- Housing for the touch panel on a driverless truck, at standing height. 150 a year.
- Datum: centre of the front face, x right, y up, depth backward.
- Screen: visible glass 153 x 88 mm, centred at y 12. Its mounting frame lies 11 mm deep, with holes for 4.2 mm tapping screws at x ±70, y 76 and -52. The body is 176 x 112 mm and 42 mm deep.
- Two 16 mm push or key controls at x 106, y -5 and -45, held by nuts, up to 30 mm deep.
- A steel arm holds the case by its left side: two M5 screws at y -42 and 70, 31 mm deep.
- One 6 mm lead and two of 3 mm leave on the same side.
- A separate steel plate, fixed to the screen, closes the back.
- Indoors; wiped with cleaning agents, knocked by passing people.

The case needs a clean front with a window, and screw bosses behind it. Vacuum forming cannot give the bosses, so it is moulded in black ABS. At 150 a year the mould must stay simple: two halves and no slides.

Everything moulded therefore draws one way. The sides have 1° of draft, the back is fully open, and window, control holes and bosses all lie along the pull. The three holes in the left side do not, so they are drilled afterwards: two of 5.5 mm for the arm and one of 16 mm for the leads.

The body is 256 x 204 x 62 mm, which leaves 20 mm behind the screen for leads and plugs. Walls are an even 3 mm, with 22 mm corners and a 7 mm rounded front edge that takes knocks.

The four bosses are 8 mm high, to meet the screen's frame. With 3.4 mm holes their own walls are 2.3 mm at the tip and 2.5 mm at the root, or 83% of the face, where 60% is the usual limit against sink marks. The holes therefore run 1.2 mm into the face and leave 1.8 mm of it. Faint marks may still show on the front; a fine grain in the mould hides them.

The left side alone is too weak to hold the case. A passing person who pushes the far edge with 200 N, 250 mm from the arm, puts 50 N m into the left side. Over its whole height of 204 mm, a 3 mm wall would then carry about 160 MPa, four times what ABS stands, and the top and bottom relieve it only in part. The arm's designer is therefore asked to weld on a leg that reaches behind the case: steel 4.76 mm thick and 150 mm high, screwed through the back plate to the four M5 pillars that join plate and screen, on a 75 mm square. It is welded to both prongs of the arm over their whole height, 32 and 34 mm. There the 50 N m makes 200 MPa, where mild steel stands 235. Until the arm has this leg, the case is too weak to be fitted.

The case then hangs on the screen by its four bosses. The same push, 58 mm outside the right pair, pulls the left pair with 83 N together. The two side screws stay, as the brief asks, but only steady the case: ABS is some 90 times softer than steel, so the side takes little of the push beside the leg. They are tightened last, so that they don't bend the wall. Their nuts are glued to the inside of the wall beforehand, as the closed back hides them.

The model, in CadQuery:

```python
"""Panel case. z points forward out of the front face, so depths are negative."""

from math import cos, radians, sin
import cadquery as cq

CLEAR = {3: 3.4, 4: 4.5, 5: 5.5, 6: 6.6, 8: 9, 10: 11, 12: 13.5, 16: 17.5}
PANEL_W = 256
PANEL_H = 204
PANEL_D = 62
PANEL_WALL = 3
PANEL_DRAFT = 1
SCREEN_W = 154
SCREEN_H = 90
SCREEN_UP = 12
SCREEN_HOLES = [(x, SCREEN_UP + y) for x in (-70, 70) for y in (-64, 64)]
RESET_AT, SELECTOR_AT = (106, -45), (106, -5)

# the drafted left side: x runs up the slope from the rim, y along the side
PANEL_SIDE = cq.Plane(
    origin=(-PANEL_W / 2, 0, -PANEL_D),
    xDir=(sin(radians(PANEL_DRAFT)), 0, cos(radians(PANEL_DRAFT))),
    normal=(-cos(radians(PANEL_DRAFT)), 0, sin(radians(PANEL_DRAFT))),
)
PANEL_SIDE_SCREWS, PANEL_GROMMET = [(PANEL_D / 2, y) for y in (-42, 70)], (PANEL_D / 2 - 10, 0)
SCREEN_BACK = -PANEL_WALL - 8


def panel_body(depth):
    plan = cq.Sketch().rect(PANEL_W - 2 * depth, PANEL_H - 2 * depth).vertices().fillet(22 - depth)
    return (
        cq.Workplane("XY", origin=(0, 0, -PANEL_D))
        .placeSketch(plan)
        .extrude(PANEL_D - depth, taper=PANEL_DRAFT)
        .faces(">Z")
        .edges()
        .fillet(7 - depth)
    )


def panel_moulding():
    case = panel_body(0).cut(panel_body(PANEL_WALL))  # its face lies on z = 0
    screen = (
        cq.Workplane("XY", origin=(0, SCREEN_UP, -PANEL_WALL))
        .box(SCREEN_W, SCREEN_H, PANEL_WALL, centered=(True, True, False))
        .edges("|Z")
        .fillet(2)
    )
    case = case.cut(screen)

    boss = cq.Solid.makeCone(4, 4.2, -PANEL_WALL - SCREEN_BACK)
    for x, y in SCREEN_HOLES:
        case = case.union(cq.Workplane(obj=boss.translate(cq.Vector(x, y, SCREEN_BACK))))
    pilots = cq.Workplane("XY", origin=(0, 0, SCREEN_BACK)).pushPoints(SCREEN_HOLES).circle(3.4 / 2).extrude(9.2)
    buttons = cq.Workplane("XY").pushPoints([RESET_AT, SELECTOR_AT]).circle(16.3 / 2).extrude(-PANEL_WALL)
    return case.cut(pilots).cut(buttons)


case = panel_moulding()
for d, spots in [(16, [PANEL_GROMMET]), (CLEAR[5], PANEL_SIDE_SCREWS)]:  # the side screws only steady the case; the arm needs a leg behind it to take the knocks
    case = case.cut(
        cq.Workplane(PANEL_SIDE).workplane(offset=1).pushPoints(spots).circle(d / 2).extrude(-(PANEL_WALL + 2))
    )

result = case
```
